In a robot vacuum, air passes from the dust tank to the fan through this duct, which also holds the fan down. Datum: centre of the fan's inlet, on its upper face; x forward, y left, z up.
- Fan: housing 62 mm across below z 0, inlet 23 mm. A foam ring on it, 24 mm inside, 33 mm outside and 2.2 mm thick, is to be squeezed to 1.5 mm.
- Tank: upright face at x −82.4, opening y −26 to 8, z −1.5 to 7. Round it a foam frame, 42 x 16.5 mm and 4 mm thick, is to be squeezed by about a quarter. The tank slides away rearward.
- Fixing points: (37, 0) and (−70, 25), both at z 1.5, for 2.9 mm screws.
- A flat lid, made separately, closes the top; its rim dips 1 mm inside.
- Ceiling: z 15.
- Suction: 4 kPa.
- 40,000 a year.

Two openings at different heights must be joined under a low ceiling. Moulding gives the curved shape, and polypropylene is cheap, light and welds to a lid of its own kind. At 4 kPa its 1.4 mm walls, spanning at most 38 mm, see only some 2.2 MPa.

The duct is an open trough, 10 mm high over the fan, that follows a smooth line from a 17 mm radius round the inlet to the tank's window. Over the fan its floor lies at z 1.5, which squeezes the foam ring as asked. The tank's opening reaches lower than that, so the floor drops once it is past the fan's housing.

At the tank end an upright flange, 43 mm wide, backs the whole foam frame. It stands 2.9 mm from the tank, so the 4 mm foam is squeezed by about a quarter. Two ears take the screws. One side core forms the 33 x 8.5 mm window; the rest draws upward.

The model, in build123d:

```python
"""Suction duct, drawn where it sits in the robot: the brief's datum lies at (40, 51, 58.5), and the axes point the same way."""

import math
from build123d import *

DRAFT = 0.6
WALL = 2
LARGE = {"boss": 6.4, "pilot": 2.3, "clear": 3.3}  # for 2.9 thread-forming screws
DUCT_END_X = -38.7
FAN = (40, 51)
SUCTION_Z, DUCT_WALL, OUTLET_Y, OUTLET_Z = (60, 70), 1.4, (25, 59), (57, 65.5)
SUCTION_SCREWS = ((77, 51), (-30, 76))
SIDE = Plane.XZ  # sketches seen from the right; heights run toward -y
FRONT = Plane.YZ  # sketches seen from the front; heights run toward +x


def polar(r, angle, about=(0, 0)):
    return about[0] + r * math.cos(math.radians(angle)), about[1] + r * math.sin(math.radians(angle))


def bearing_of(a, b):
    return math.degrees(math.atan2(b[1] - a[1], b[0] - a[0]))


def rect(x0, x1, y0, y1, r=0):
    with BuildSketch() as sketch:
        with Locations(((x0 + x1) / 2, (y0 + y1) / 2)):
            RectangleRounded(abs(x1 - x0), abs(y1 - y0), r) if r else Rectangle(abs(x1 - x0), abs(y1 - y0))
    return sketch.sketch


def poly(points, r=0):
    with BuildSketch() as sketch:
        Polygon(*points, align=None)
        if r:
            fillet(sketch.vertices(), r)
    return sketch.sketch


def hull(*circles):
    """The outline that a band takes round circles (centre, radius), listed counter-clockwise."""
    pairs = list(zip(circles, circles[1:] + circles[:1]))
    leaves = [bearing_of(a, b) - math.degrees(math.acos((ra - rb) / math.dist(a, b))) for (a, ra), (b, rb) in pairs]
    with BuildSketch() as sketch:
        with BuildLine():
            for ((a, ra), (b, rb)), start, end in zip(pairs, leaves, leaves[1:] + leaves[:1]):
                Line(polar(ra, start, a), polar(rb, start, b))
                ThreePointArc(polar(rb, start, b), polar(rb, start + (end - start) % 360 / 2, b), polar(rb, end, b))
        make_face()
    return sketch.sketch


def prism(outline, z0, z1, draft=None, on=Plane.XY):
    """The outline stands at z0 and narrows toward z1; up to 3 mm deep it needs no draft."""
    draft = (DRAFT if abs(z1 - z0) > 3 else 0) if draft is None else draft
    way, solids = (0, 0, abs(z1 - z0)), []
    for face in outline.faces():
        face = face if face.normal_at().Z > 0 else -face
        solid = Solid.extrude_taper(face, way, draft) if draft else Solid.extrude(face, (0, 0, z1 - z0))
        solid = solid if (solid.center().Z > 0) == (z1 > z0) else solid.mirror(Plane.XY)
        solids.append(solid.moved(on.offset(z0).location))
    return solids[0] if len(solids) == 1 else Compound(solids)


def pad(outline, z0, z1, draft=None, on=Plane.XY):
    add(prism(outline, z0, z1, draft, on))


def pins(points, d, z0, z1, draft=None, on=Plane.XY):
    """Round posts or core pins, d across at z0."""
    depth = abs(z1 - z0)
    draft = (DRAFT if depth > 3 else 0) if draft is None else draft
    tip = d / 2 - depth * math.tan(math.radians(draft))
    feet = [Plane(on.from_local_coords((*p, z0)), z_dir=on.z_dir * (z1 - z0)) for p in points]
    return [Solid.make_cone(d / 2, tip, depth, foot) if draft else Solid.make_cylinder(d / 2, depth, foot) for foot in feet]


def holes(points, d, z0, z1, draft=None, on=Plane.XY):
    add(pins(points, d, z0, z1, draft, on), mode=Mode.SUBTRACT)


def cut(*shapes):
    add(list(shapes), mode=Mode.SUBTRACT)


def suction_outline(by=0):
    x = DUCT_END_X + 3
    return hull((FAN, 17 - by), ((x, OUTLET_Y[1] + 0.5), 3 - by), ((x, OUTLET_Y[0] - 0.5), 3 - by))


def suction_floor(up):
    low = OUTLET_Z[0] - 1.6 + up
    return prism(poly([(90, SUCTION_Z[0] + up), (6, SUCTION_Z[0] + up), (-22, low), (-50, low), (-50, 80), (90, 80)]), -90, 0, 0, SIDE)


def suction_window():
    return prism(rect(OUTLET_Y[0] + 0.5, OUTLET_Y[1] - 0.5, *OUTLET_Z, 1), DUCT_END_X - 20, DUCT_END_X + 2, 0, FRONT)


z0, z1 = SUCTION_Z
with BuildPart() as duct:
    pad(suction_outline(), z0, z1)
    add(prism(suction_outline(), z0, z0 - 6) & suction_floor(0))
    for screw, root in zip(SUCTION_SCREWS, (FAN, (-24, 54))):
        pad(hull((screw, 4.5), (root, 7)), z0, z0 + WALL)
    for z in (z1, OUTLET_Z[0] - 4.5):
        pad(rect(DUCT_END_X - 0.8, DUCT_END_X + 1.8, OUTLET_Y[0] - 4.5, OUTLET_Y[1] + 4.5), z0, z)
    cut(prism(suction_outline(DUCT_WALL), z1, z0 - 6) & suction_floor(DUCT_WALL))
    holes([FAN], 24, z0, z0 + WALL)
    holes(SUCTION_SCREWS, LARGE["clear"], z0, z0 + WALL)
    cut(suction_window())

result = duct.part
```
